The feet of a tall vacuum pump stand too close together to be set straight on rubber mounts. A part is needed between them that spreads the load to a wider stance.

Positions are x/y in mm from the part's centre.

- Pump feet, on top over a 1 mm mat: M8 screws at ±60/-70 and ±60/124, put in from below.
- Rubber mounts, underneath: M12 screws at ±88/±157, put in from above.
- Load: pump and exhaust filter, up to 40 kg.
- Room: inside a tray of 293 x 618 mm.
- Hands meet its edges when the pump is set down or moved.
- Mineral oil may drip on it; the room is at 12 to 40 °C.
- Parts longer than 400 mm don't fit the maker's deburring drum.
- Yearly number: 4,000.

Spreading the feet from 120 x 194 mm to 176 x 314 mm puts the plate in bending, so I use steel: S235, 6 mm thick. If all 40 kg stood at mid-span, the moment would be 392 N x 314 mm / 4 = 30,800 N mm. Across two foot holes the section is 236 mm wide, with a modulus of 236 x 6² / 6 = 1,416 mm³. That gives 22 N/mm², about a tenth of the steel's yield.

The outline is 254 x 440 mm with 2 mm corners, which leaves 19.5 mm to the tray's side walls. The holes are 13.5 mm for the M12 screws and 9 mm for the M8, so both sets go in with some play.

Laser cutting makes outline and holes in one go but leaves sharp edges. The plate is too long for the drum, so the outer edges are milled with a 0.3 mm chamfer on both faces. Powder coating all over then protects it from rust.

CAD program (CadQuery, mm):

```python
"""Upper plate."""

import cadquery as cq

CLEAR = {3: 3.4, 4: 4.5, 5: 5.5, 6: 6.6, 8: 9, 12: 13.5}
EDGE_BREAK = 0.3
TRAY_Y = 53
PLATE_W, PLATE_L, PLATE_T = 254, 440, 6
MOUNTS = [(x, y) for x in (-88, 88) for y in (-157, 157)]
FEET = [(x, y) for x in (-60, 60) for y in (-17, 177)]

result = (
    cq.Workplane("XY")
    .box(PLATE_W, PLATE_L, PLATE_T, centered=(True, True, False))
    .edges("|Z")
    .fillet(2)
    .faces("|Z")
    .edges()
    .chamfer(EDGE_BREAK)
    .faces(">Z")
    .workplane(origin=(0, 0, 0))
    .pushPoints(MOUNTS)
    .hole(CLEAR[12])
    .pushPoints([(x, y - TRAY_Y) for x, y in FEET])
    .hole(CLEAR[8])
)
```
